Inside a robot's forearm a 50 W motor lies crosswise and drives a toothed belt. It hangs from a plate that rests on two ledges of the casting. Datum: motor axis at the ledges' face, x across the forearm, y along the belt.

- Ledges begin at x = -21 and x = 24. M3 threads at (±31, ±16).
- The recess round the plate is 73 mm in x and 49 mm in y, with corners of 5.5 mm radius.
- Motor: 38 mm across, pilot 20 mm wide and 2 mm high, four M3 threads on a 30 mm circle at 45°.
- The motor must shift 1 mm either way along y to tension the belt, which pulls with up to 80 N.
- The pulley's near side is 8.2 mm above the ledges.
- The motor has no other good way to shed its heat.
- Two a year.

Heat picks the material: the plate is the motor's path to the casting, so it is aluminium and lies flat on both ledges. I estimate about 0.7 K/W, still to be measured.

A flat blank with holes is a laser job. It measures 72 x 46 mm with 5 mm corners, so it can slide its full 1 mm each way inside the recess. At 3 mm thick, with M3 heads of 3 mm on top, it stays 2.2 mm below the pulley.

The adjustment lies between plate and ledges. The four outer holes are slots, 3.4 mm wide with 2 mm between their end centres. The motor itself sits fixed, its pilot in a 20.3 mm hole and its screws in round 3.4 mm holes. It can thus be screwed to the plate on the bench, and only the four slot screws are loosened to tension the belt.

The part in FreeCAD (millimetres):

```python
"""J5 motor plate."""

import math
import FreeCAD as App
import Part
from FreeCAD import Vector


def ring(count, circle):
    turns = [math.radians(180 / count + 360 * k / count) for k in range(count)]
    return [(circle / 2 * math.cos(t), circle / 2 * math.sin(t)) for t in turns]


def corners(u, v):
    return [(a * u, b * v) for a, b in ((1, 1), (-1, 1), (-1, -1), (1, -1))]


CLEAR = {3: 3.4}  # ISO 273 medium
MOTORS = {5: {"pilot": 20, "circle": 30}}
MOTOR_PLATE_T = 3
MOTOR_PLATE_TRAVEL = 1
MOTOR_PLATE, MOTOR_PLATE_SLOTS = (72, 46, 5), corners(31, 16)  # it carries the J5 motor's heat into a ledge on each side, at about 0.7 K/W


def motor_ring(axis):
    return ring(4, MOTORS[axis]["circle"])


def slot(x, y, travel, r, height):
    a, b = Vector(x + r, y - travel, 0), Vector(x + r, y + travel, 0)
    c, d = Vector(x - r, y + travel, 0), Vector(x - r, y - travel, 0)
    wire = Part.Wire([
        Part.LineSegment(a, b).toShape(),
        Part.Arc(b, Vector(x, y + travel + r, 0), c).toShape(),
        Part.LineSegment(c, d).toShape(),
        Part.Arc(d, Vector(x, y - travel - r, 0), a).toShape(),
    ])
    return Part.Face(wire).extrude(Vector(0, 0, height))


length, width, radius = MOTOR_PLATE
plate = Part.makeBox(length, width, MOTOR_PLATE_T, Vector(-length / 2, -width / 2, 0))
upright = [e for e in plate.Edges if e.BoundBox.ZLength > MOTOR_PLATE_T / 2]
plate = plate.makeFillet(radius, upright)

holes = [Part.makeCylinder(MOTORS[5]["pilot"] / 2 + 0.15, MOTOR_PLATE_T)]
for x, y in motor_ring(5):
    holes.append(Part.makeCylinder(CLEAR[3] / 2, MOTOR_PLATE_T, Vector(x, y, 0)))
for x, y in MOTOR_PLATE_SLOTS:
    holes.append(slot(x, y, MOTOR_PLATE_TRAVEL, CLEAR[3] / 2, MOTOR_PLATE_T))

result = plate.cut(holes)
Part.show(result)
```
